- Needed: 16 a year. Two work side by side on one hub, each driving one strand of a track chain, and must stay in step.
- Datum: the hub's axis, with one chain roller at 0°.
- Chain: pitch 100, rollers 42 across, 24 between the link plates, nine links to a turn. Slats on the links pass 151 from the axis, midway between rollers.
- Hub: pilot 69.95 across, flange 120; six M12 threads on a 94 circle from 30°; three 10 mm dowels on the same circle at 0, 120 and 240°, standing out 12.
- Torque: 750 N m a disc at peak.
- Runs in seawater and sand, where no anode protects it.

Nine links of 100 mm put the rollers on a radius of 146.2. The seats are cut 0.2 mm larger in radius than the rollers. The teeth end at 150, which leaves about 1 mm under the slats. A thickness of 20 gives 2 mm of room on either side between the link plates.

The three dowels carry the torque: 750 / 0.047 / 3 = 5.3 kN each, or 44 MPa on 12 mm of dowel. They lie under every third gap, so the disc can go on either way round and still match its partner. The six screws only clamp.

Nine 40 mm windows under the teeth take out about 1.8 kg. Without an anode the disc has to be stainless, so it is 316. The laser leaves stock in the gaps, then bore, dowel holes and gaps are milled in one set-up to keep the teeth true to the dowels.

The model, in OpenSCAD:

```openscad
// Sprocket disc. A gap looks along +x.

$fn = 360;

function polar(radius, angle) = [radius * cos(angle), radius * sin(angle)];

// Places on a bolt circle.
function ring(circle, count, start = 0) =
    [for (k = [0 : count - 1]) polar(circle / 2, start + 360 * k / count)];

function pitch_radius(pitch, teeth) = pitch / 2 / sin(180 / teeth);

CLEAR_12 = 13.5;
DOWEL_PLAY = 0.1;
TRACK_PITCH = 100;
TRACK_TEETH = 9;
TRACK_R = pitch_radius(TRACK_PITCH, TRACK_TEETH);
ROLLER_D = 42;
DISC_T = 20;
DISC_TIP = 150;
DISC_BORE = 70;
DISC_CIRCLE = 94;
DISC_WINDOWS = ring(180, TRACK_TEETH, 180);
DISC_WINDOW_D = 40;
DISC_BOLTS = ring(DISC_CIRCLE, 6, 30);
DISC_DOWELS = ring(DISC_CIRCLE, 3);  // a dowel under every third gap: whichever way a disc goes on, both rows are in step
DOWEL_D = 10;
DOWEL_FIT = DOWEL_D + DOWEL_PLAY;
ADDENDUM = 7;

// Round holes, to be cut from a flat shape.
module circles(spots, d) {
    for (spot = spots)
        translate(spot) circle(d = d);
}

// The gaps of a sprocket: a seat for each roller, with straight flanks.
module tooth_gaps(teeth, radius, roller, start = 0) {
    seat = roller / 2 + 0.2;
    flank = 180 / teeth + 15;
    apex = radius - seat / sin(flank);
    reach = radius + ADDENDUM + 1;
    half = (reach - apex) * tan(flank);
    for (k = [0 : teeth - 1])
        rotate(start + 360 * k / teeth)
            hull() {
                translate([radius, 0]) circle(r = seat);
                polygon([[radius, 0], [reach, -half], [reach, half]]);
            }
}

linear_extrude(height = DISC_T)
    difference() {
        circle(r = DISC_TIP);
        tooth_gaps(TRACK_TEETH, TRACK_R, ROLLER_D);
        circle(d = DISC_BORE);
        circles(DISC_BOLTS, CLEAR_12);
        circles(DISC_DOWELS, DOWEL_FIT);
        circles(DISC_WINDOWS, DISC_WINDOW_D);
    }
```
